The push handle of a hospital machine lifts out for service. Each of its two legs is a stainless tube, 25 mm outside and 19 mm inside, and needs an end piece that stands in a square steel socket, 26 mm inside, and can be locked there.

Datum: the top of a 6 mm cross pin in the socket, on which the leg stands. The tube itself ends 40 mm above it. The socket's rear wall is 2 mm thick and has a 9 mm hole 20 mm above the datum. The socket's mouth is 105 mm above.

The handle takes 250 N, pushed or pulled, half on each leg and 654 mm above the datum. When it is pulled, the leg bears on the mouth's rear edge, so the lower end is held at the 9 mm hole with about 800 N. When it is pushed, the leg has 1 mm of play at the mouth's front edge, and until it bears there the hole takes up to 4.5 kN.

Floors are mopped round it. 80 a year.

The lock is a screw through the socket's rear wall that draws the leg against it. A 3 mm tube wall gives M8 too little thread, so the end is solid: a 25 mm bar with an M8 thread right across, 20 mm up. When the handle is pulled, the screw sees 125 N × 549 / 85 mm, about 800 N. When it is pushed, the leg has 1 mm to go before it bears on the mouth's front edge. Until then it pries on the screw about its own lower end, 18 mm below, with up to 125 N × 652 / 18 mm, or 4.5 kN. An M8 screw of class 8.8 holds 21 kN.

304 matches the tube and welds to it. The head is 40 mm long and as wide as the tube, so the weld can be ground flush and still slide into the socket. An 18.8 mm spigot, 18 mm long, centres it in the tube with 0.1 mm a side. The bending moment at that joint is 800 N × 20 mm, or 16 N m, when the handle is pulled, but up to 125 N × 614 mm, or 77 N m, when it is pushed and the leg is still clear of the mouth's front edge. The weld must go at least 2 mm deep, measured after grinding: that gives 100 MPa, about half of 304's yield strength.

Everything but the cross thread is turned from bar. A 2 mm chamfer at the bottom helps the leg find its socket, and a 1 mm one leads the spigot into the tube.

The model, in FreeCAD:

```python
"""Handle plug."""

import FreeCAD as App
import Part
from FreeCAD import Vector

RAIL_D = 25
RAIL_WALL = 3
PLUG_T = 40
PLUG_L = 58


def turned(profile):
    points = [Vector(x, 0, z) for x, z in profile]
    face = Part.Face(Part.makePolygon(points + points[:1]))
    return face.revolve(Vector(0, 0, 0), Vector(0, 0, 1), 360)


PLUG_HOLE = Vector(0, RAIL_D / 2 + 1, PLUG_T / 2)

r, head = RAIL_D / 2 - RAIL_WALL - 0.1, RAIL_D / 2
plug = turned([(0, 0), (head - 2, 0), (head, 2), (head, PLUG_T), (r, PLUG_T), (r, PLUG_L - 1), (r - 1, PLUG_L), (0, PLUG_L)])
plug = plug.cut(Part.makeCylinder(8 / 2, RAIL_D + 2, PLUG_HOLE, Vector(0, -1, 0)))

result = plug
Part.show(result)
```
